Each end of a rover's chassis tub is open and needs a closure that keeps stones out but lets air in to two 450 W drive motors. Take the floor's end edge, at its underside, as x = 0, z = 0, with x pointing outward. The tub's side plates stand 318 mm apart, and their ends run through (6, −2), (62, 72), (62, 152) and (25, 225) mm. The floor has two M5 threads at x = −15. A cross strap with its top at z = 225 has two more at x = 0. All four are 60 mm either side of the middle. The lid lies on that strap and ends at x = −15. The closure must come off for service; four a year.

One folded strip can follow the side plates' ends from floor to strap, so this is 2 mm 5052-H32, laser-cut and bent four times. Cutting and folding need no tooling of its own, which suits four a year.

It is 317 mm wide, 0.5 mm clear of each side plate. The lower flange goes under the floor and the upper one onto the strap, 3 mm short of the lid, so two M5 screws at each place hold it and it pulls straight off.

The upright face has two fields of eight slots. They are 5 mm wide, which stops all but small gravel, and 14 to 54 mm long. Together they open about 30 cm². They stay clear of the bends, so folding doesn't distort them. The upper slope is left whole. No cable leaves the tub there, and an open 14 mm cable hole would let in stones up to 14 mm, where the slots stop at 5 mm. The edges are broken by hand before folding, and the piece is powder-coated.

The model, in FreeCAD:

```python
"""Nose. Its section lies in xy, with y up; the floor's end edge, at its underside, is at x = 590, y = 236. Two fields of slots let air to the motors."""

import FreeCAD as App
import Part
from FreeCAD import Vector

CLEARANCE = {2.5: 2.9, 3: 3.4, 4: 4.5, 5: 5.5, 6: 6.6, 8: 9.0, 10: 11.0, 12: 13.0}  # ISO 273 medium
Y = Vector(0, 1, 0)
SIDES = (-1, 1)
TUB_Y = 165
TUB_T = 6
TUB_BOTTOM = 234
TUB_TOP = 461
NOSE_T = 2
NOSE = ((560, TUB_BOTTOM), (596, TUB_BOTTOM), (652, 308), (652, 388), (614, TUB_TOP + NOSE_T), (578, TUB_TOP + NOSE_T))  # its outer face, (x, y)
NOSE_SCREW_X = (575, 590)
NOSE_SCREW_Y = 60


def clear(at, along, m, depth):
    """A clearance hole for an M screw."""
    return Part.makeCylinder(CLEARANCE[m] / 2, depth + 0.01, at - along * 0.01, along)


def path_edges(points, radius, offset):
    """The flats and bends through points that turn left, at an offset to the left."""
    spots = [Vector(x, y, 0) for x, y in points]
    normals = [(b - a).cross(Vector(0, 0, 1)).normalize() for a, b in zip(spots, spots[1:])]
    here, edges = spots[0] - normals[0] * offset, []
    for p, n1, n2 in zip(spots[1:-1], normals, normals[1:]):
        half = (n1 + n2).normalize()
        centre = p - half * (radius / half.dot(n1))
        start, middle, end = [centre + n * (radius - offset) for n in (n1, half, n2)]
        edges += [Part.LineSegment(here, start).toShape(), Part.Arc(start, middle, end).toShape()]
        here = end
    edges.append(Part.LineSegment(here, spots[-1] - normals[-1] * offset).toShape())
    return edges


def strip(points, radius, right, left):
    """The section of a bent sheet that lies between two offsets from a path."""
    a, b = path_edges(points, radius, right), path_edges(points, radius, left)
    first, last = [Part.LineSegment(a[k].Vertexes[k].Point, b[k].Vertexes[k].Point).toShape() for k in (0, -1)]
    return Part.Face(Part.Wire([*a, last, *reversed(b), first]))


def slot(x, y, z, length, width, depth):
    """A slot with round ends, long in y and cut along x."""
    r = width / 2
    h = length / 2 - r
    a, b = Vector(x, y - h, z - r), Vector(x, y + h, z - r)
    c, d = Vector(x, y + h, z + r), Vector(x, y - h, z + r)
    outline = Part.Wire([
        Part.LineSegment(a, b).toShape(),
        Part.Arc(b, Vector(x, y + h + r, z), c).toShape(),
        Part.LineSegment(c, d).toShape(),
        Part.Arc(d, Vector(x, y - h - r, z), a).toShape(),
    ])
    return Part.Face(outline).extrude(Vector(depth, 0, 0))


half_width = TUB_Y - TUB_T - 0.5
section = strip(NOSE, 5, 0, NOSE_T)
section.translate(Vector(0, 0, -half_width))
part = section.extrude(Vector(0, 0, 2 * half_width))

tools = []
for s in SIDES:
    for k, length in enumerate((14, 24, 36, 48, 54, 54, 44, 30)):
        y = (NOSE[2][1] + NOSE[3][1]) / 2 + (k - 4) * (54 - length) / 8
        tools.append(slot(NOSE[2][0] - 2 * NOSE_T, y, s * (62 + 12 * k), length, 5, 3 * NOSE_T))

for x, y, way in zip(NOSE_SCREW_X, (NOSE[0][1], NOSE[-1][1]), (1, -1)):
    for s in SIDES:
        tools.append(clear(Vector(x, y, s * NOSE_SCREW_Y), Y * way, 5, NOSE_T + 0.5))

result = part.cut(tools)
Part.show(result)
```
